Background: this rail ties the two front legs of a sideboard together below the doors, and steadies an inner door frame behind it. One per sideboard, 300 a year.

Datum: the middle of the rail's lower front edge.
1. The posts' inner faces are 720 mm apart. Each has a mortise 10 mm wide, 25 mm deep and 45.2 mm tall, starting 9 mm behind the front and 11.9 mm up.
2. A side rail's tenon enters each post at right angles at the same height. It is the mirror image of this rail's tenon about the post's diagonal.
3. The inner frame lies against the back, 35 mm behind the front, from 15 mm up. Four 4 mm screws come through it 30 mm up, at 112 and 232 mm either side of the middle, and reach 20 mm into the rail.
4. A shadow line 10 mm high and 5 mm deep crosses the front from 23 mm up.
5. The door's lower edge is 80 mm up; leave a visible gap.
6. Load: 300 N downward, spread along the length. Dry indoor use.

Ash suits a visible rail that must hold screws and glue. It is sawn from planed stock, then tenoned and grooved on the router.

The section is 35 × 65 mm, which leaves 15 mm below the door. Under 300 N spread over 720 mm the moment is 27 Nm, so the stress is about 1.1 MPa (27,000 / 24,600 mm³). The height is there for the joint, not for bending: it allows tenons 45 mm tall, which resist racking of the legs.

Each tenon is 9.8 mm thick and 24 mm long. Its inner end corner is cut back 8.5 mm at 45 degrees, because the side rail's tenon would otherwise hit it inside the post.

The four pilot holes are 2.8 mm wide and 21 mm deep. They lie level with the shadow groove, yet 9 mm of wood remains between the two. Long edges are rounded 1 mm.

The part in OpenSCAD (millimetres):

```openscad
// Lower front rail.

$fn = 96;

WIDTH = 800;
OVERHANG = 5;
POST = 35;
ARRIS_R = 1;
LOWER_Z = 120;
LOWER_H = 65;
SHADOW_Z = 143;
SHADOW_W = 10;
SHADOW_DEEP = 5;
CASE_X = WIDTH / 2 - OVERHANG;
INNER_X = CASE_X - POST;
FIT = 0.2;
RECESS = 9;
GROOVE_DEEP = 8;
// the tenons meet in the post at a mitre
TENON_T = 10;
TENON_L = 24;
MITRE = 8.5;
SHOULDER = 12;
PANEL_Z = LOWER_Z + LOWER_H - GROOVE_DEEP;
OPENING_W = 300;
OPENING_H = 250;
STILE_W = 44;
FLOOR_Z = 215;
SHELF_T = 20;
STOP_H = 80;
STOP_X = (STILE_W + OPENING_W) / 2;
SHELF_Z = FLOOR_Z + OPENING_H;
MID_Z = SHELF_Z + SHELF_T / 2;
STOP_OFF = MID_Z - FLOOR_Z + STOP_H / 2;
SIDES = [-1, 1];
PILOT_D = 2.8;
PILOT_DEEP = 21;
// the second from the middle of the inner frame's lower rails
FRAME_SCREW_PITCH = 120;
FRAME_SCREW_OFF = 25;
FRAME_SCREW_X = [for (side = SIDES, k = SIDES) side * STOP_X + k * FRAME_SCREW_PITCH / 2];
FRAME_SCREW_Z = MID_Z - STOP_OFF - FRAME_SCREW_OFF;
eps = 0.01;

// Bar along X with rounded arrises.
module bar(length, height) {
    rotate([90, 0, 90])
        linear_extrude(length, center = true)
            offset(r = ARRIS_R) offset(delta = -ARRIS_R)
                square([POST, height]);
}

// Both tenons in one piece, mitred at the back of each end.
module tenons(length, height) {
    end = length / 2 + TENON_L;
    thick = TENON_T - FIT;
    linear_extrude(height)
        polygon([
            [-end, 0],
            [end, 0],
            [end, thick - MITRE],
            [end - MITRE, thick],
            [-end + MITRE, thick],
            [-end, thick - MITRE]
        ]);
}

// Rail along X, with its outer face at y = 0 and its lower edge at z = 0.
module rail(length, base, height, low, high, shadow, pilots) {
    difference() {
        union() {
            bar(length, height);
            translate([0, RECESS + FIT / 2, low - base])
                tenons(length, high - low);
        }

        // shadow groove
        translate([-length / 2 - eps, -eps, shadow - base])
            cube([length + 2 * eps, SHADOW_DEEP + eps, SHADOW_W]);

        // pilot holes
        for (p = pilots)
            translate([p[0], POST + eps, p[1] - base])
                rotate([90, 0, 0])
                    cylinder(d = PILOT_D, h = PILOT_DEEP + eps);
    }
}

rail(
    length = 2 * INNER_X,
    base = LOWER_Z,
    height = LOWER_H,
    low = LOWER_Z + SHOULDER,
    high = PANEL_Z,
    shadow = SHADOW_Z,
    pilots = [for (x = FRAME_SCREW_X) [x, FRAME_SCREW_Z]]
);
```
